Each of four steering fins on an underwater vehicle turns on a 16 mm stock that passes the hull wall, and this piece holds stock, bearings and seals as a unit built on the bench. Measured inward from the hull's 41 mm spot face, which is sunk up to 9 mm in the hull, the port has a 36 mm plain bore to 7 mm, chamfered to 37.15 mm at its mouth, then M34 x 1.5 to 18.5 mm; a gear frame with a 26 mm bore begins at 22 mm and must be centred on the stock. A circlip on the stock begins at 30.8 mm. Inside go a flanged bush 18 x 10, U-cup seals of 24 and 26 mm outside diameter, each 4 thick with a 2 mm backing washer, and an outer bearing of 28 mm. A 20 mm collar on the stock, 2 thick, bears on the bush's flange, which is 22 mm across and 1 thick. The sea presses with 3.03 MPa, and the fin adds 150 N sideways, 108 mm outside the face. Forty a year.

Everything here is round about one axis, so it is turned from 6061-T6 bar in two chuckings, and bearings and seals stay in line.

The bores step up outward, 18, 22.4, 24, 26 and 28 mm, so bush, stock, seals and outer bearing go in from outside in order. Each seal's washer rests on its own step. A circlip groove shuts in the outer bearing. The sea pushes the stock inward with 3.03 x 201 = 609 N, which the step under the bush's flange takes.

Outside, an M34 x 1.5 thread holds the sleeve, and an O-ring groove 1.55 deep seals in the plain bore. The 39 mm head seats on the spot face; the sea's 3.1 kN on the sleeve gives about 28 MPa there. The 25.94 mm nose enters the gear frame by 8.5 mm and centres it. Two notches milled in the head take a face spanner with two lugs, slid over the stock before the fin goes on. A hook spanner has no room: the recess leaves 1 mm round the head, and its forward edge stands about 5 mm above it.

The part in CadQuery (millimetres):

```python
"""Fin sleeve. z runs outward along the stock; the hull's spot face lies at z = 62."""

import cadquery as cq

LEAD = 0.5  # lead-in chamfer
SMALL_GLAND = 1.55
SMALL_GROOVE = 2.7
FRAME_BORE_R = 13
SLEEVE_R, SLEEVE_HEAD_R, SLEEVE_FOOT, SLEEVE_TOP, SLEEVE_RING_Z, SLEEVE_NOTCH = 18, 19.5, 31.5, 66, 56.8, (4, 2.5, 3)
SLEEVE_THREAD = 34
SLEEVE_THREAD_Z = (43, 55)
SLEEVE_RELIEF = 2.5
PORT_SPOT_Z = 62
FIN_BUSH, FIN_BUSH_Z = (16, 18, 10, 22, 1), 40.5
INNER_SEAL = (16, 24, 4)
OUTER_SEAL = (16, 26, 4)
INNER_STEP = 44
OUTER_STEP = 50.5
GLAND_R, GLAND_Z, GLAND_CLIP = 14, (57, 63.5), (29.4, 1.3, 1.2, 2.9)  # the outer bearing, which shuts the seals in; DIN 472: groove, its width, ring, its width


def upright(points):
    """The half section (z, r) of a piece that is round about z."""
    return cq.Workplane("XZ").polyline([(r, z) for z, r in points]).close()


def groove(x, r, depth, width):
    return [(x, r), (x, r - depth), (x + width, r - depth), (x + width, r)]


FIN_BUSH_R = FIN_BUSH[1] / 2
INNER_SEAL_R = INNER_SEAL[1] / 2
OUTER_SEAL_R = OUTER_SEAL[1] / 2
SLEEVE_FIT_R = SLEEVE_R - 0.03
SLEEVE_NOSE_R = FRAME_BORE_R - 0.03
COLLAR_ROOM_R = FIN_BUSH[3] / 2 + 0.2
THREAD_START, THREAD_END = SLEEVE_THREAD_Z[0], SLEEVE_THREAD_Z[1] + 0.2
FIN_SLEEVE = [(SLEEVE_FOOT, FIN_BUSH_R), (SLEEVE_FOOT, SLEEVE_NOSE_R - 1), (SLEEVE_FOOT + 1, SLEEVE_NOSE_R), (THREAD_START, SLEEVE_NOSE_R), (THREAD_START, SLEEVE_THREAD / 2 - 1),
              (THREAD_START + 1, SLEEVE_THREAD / 2), *groove(THREAD_END - SLEEVE_RELIEF, SLEEVE_THREAD / 2, 1.1, SLEEVE_RELIEF)[:3], (THREAD_END, SLEEVE_FIT_R - LEAD), (THREAD_END + LEAD, SLEEVE_FIT_R),
              *groove(SLEEVE_RING_Z, SLEEVE_FIT_R, SMALL_GLAND, SMALL_GROOVE), (PORT_SPOT_Z, SLEEVE_FIT_R), (PORT_SPOT_Z, SLEEVE_HEAD_R), (SLEEVE_TOP - 1, SLEEVE_HEAD_R), (SLEEVE_TOP, SLEEVE_HEAD_R - 1),
              (SLEEVE_TOP, GLAND_R + 0.3), (SLEEVE_TOP - 0.3, GLAND_R), *groove(GLAND_Z[1], GLAND_R, GLAND_R - GLAND_CLIP[0] / 2, GLAND_CLIP[1])[::-1], (GLAND_Z[0], GLAND_R),
              (GLAND_Z[0], OUTER_SEAL_R + 0.4), (GLAND_Z[0] - 0.8, OUTER_SEAL_R), (OUTER_STEP, OUTER_SEAL_R), (OUTER_STEP, INNER_SEAL_R + 0.2), (OUTER_STEP - LEAD, INNER_SEAL_R),
              (INNER_STEP, INNER_SEAL_R), (INNER_STEP, COLLAR_ROOM_R), (FIN_BUSH_Z, COLLAR_ROOM_R), (FIN_BUSH_Z, FIN_BUSH_R + 0.3), (FIN_BUSH_Z - 0.3, FIN_BUSH_R)]

sleeve = upright(FIN_SLEEVE).revolve(360, (0, 0, 0), (0, 1, 0))
wide, deep, high = SLEEVE_NOTCH
notches = (
    cq.Workplane("XY", origin=(0, 0, SLEEVE_TOP))
    .pushPoints([(SLEEVE_HEAD_R, 0), (-SLEEVE_HEAD_R, 0)])  # for a face spanner with two lugs
    .slot2D(2 * deep, wide)
    .extrude(-high)
)

result = sleeve.cut(notches)
```
